- Upright at each front corner of a die bonder's welded steel frame. The two corners mirror each other.
- Datum: the frame's underside, front plane and outer side plane.
- Bottom sill: 100 wide, flush outside, meets the post's rear face 50 behind the front plane, height 0 to 50.
- Waist rail: 50 wide, flush outside, meets the same face at 458 to 558. It brings in the weight.
- Rafter: 50 wide, plumb end on the same face at 1,080 to 1,141, rising rearward at 35°.
- Cover sheets lie on the outer side and on the front. Their M4 screws go into the outer side, 25 behind the front plane, at heights 118.5, 518.5, 766 and 1,106, and must line up after welding.
- Room: 55 inward from the outer plane, and 1,155 high under the sloping cover.
- Load: 1,150 kg rocking on two diagonal feet puts 1,150 x 9.81 / 2 = 5.6 kN on one post.
- Clean room, 20 to 25 °C. 600 a year.

The three members all meet one flat face, and the covers need a flat side with threads, so I use square tube: S235, 50 x 50 x 4 mm, sawn square to 1,146 mm and welded.

The load enters and leaves at the rear face, 25 mm off the tube's axis. Compression and the bending from that offset give 5,640 / 690 + 5,640 x 25 / 9,800 = about 23 MPa, which is little for this steel. The wall is therefore chosen for the cover screws: 4 mm holds more than five turns of an M4 thread, so no nuts are needed inside a closed tube.

The top stands 5 mm above the rafter's upper edge, which leaves a ledge for the weld.

The four M4 holes are drilled and tapped after welding, because welding would pull holes made earlier out of line with the covers. They lie on the middle of the outer face, so the same post, turned half round, fits the other corner. Before drilling, the welds on the outer side are ground flush, because the covers lie over them. Powder coating comes last, with the threads plugged, because powder would clog them.

The part in CadQuery (millimetres):

```python
"""Front post.

The origin lies on the tube's axis at the frame's underside; x points to the outer side, z up.
The named heights count from the floor, which lies FRAME_Z below the frame's underside.
"""

import cadquery as cq


def pair(apart, middle=0):
    return (middle - apart / 2, middle + apart / 2)


SKIRT = 130
WAIST = 777
SEAM = 2
TUBE = 50
TUBE_WALL = 4
FRAME_Z = 134
FRONT_POST_TOP = 1280
PILLAR_Z = (SKIRT, WAIST - SEAM)
PILLAR_SCREWS = pair(400, sum(PILLAR_Z) / 2)
SHOULDER_SCREWS = (900, 1240)
SCREW_SIZE = 4

height = FRONT_POST_TOP - FRAME_Z
bore = TUBE - 2 * TUBE_WALL

# A hollow section along its longest size.
outside = cq.Workplane("XY").rect(TUBE, TUBE).extrude(height).edges("|Z").fillet(1.5 * TUBE_WALL)
inside = cq.Workplane("XY").rect(bore, bore).extrude(height).edges("|Z").fillet(0.5 * TUBE_WALL)

# Tapped holes for the cover screws, through the outer wall.
taps = (
    cq.Workplane("YZ", origin=(TUBE / 2 - TUBE_WALL, 0, 0))
    .pushPoints([(0, z - FRAME_Z) for z in (*PILLAR_SCREWS, *SHOULDER_SCREWS)])
    .circle(SCREW_SIZE / 2)
    .extrude(TUBE_WALL)
)

result = outside.cut(inside).cut(taps)
```
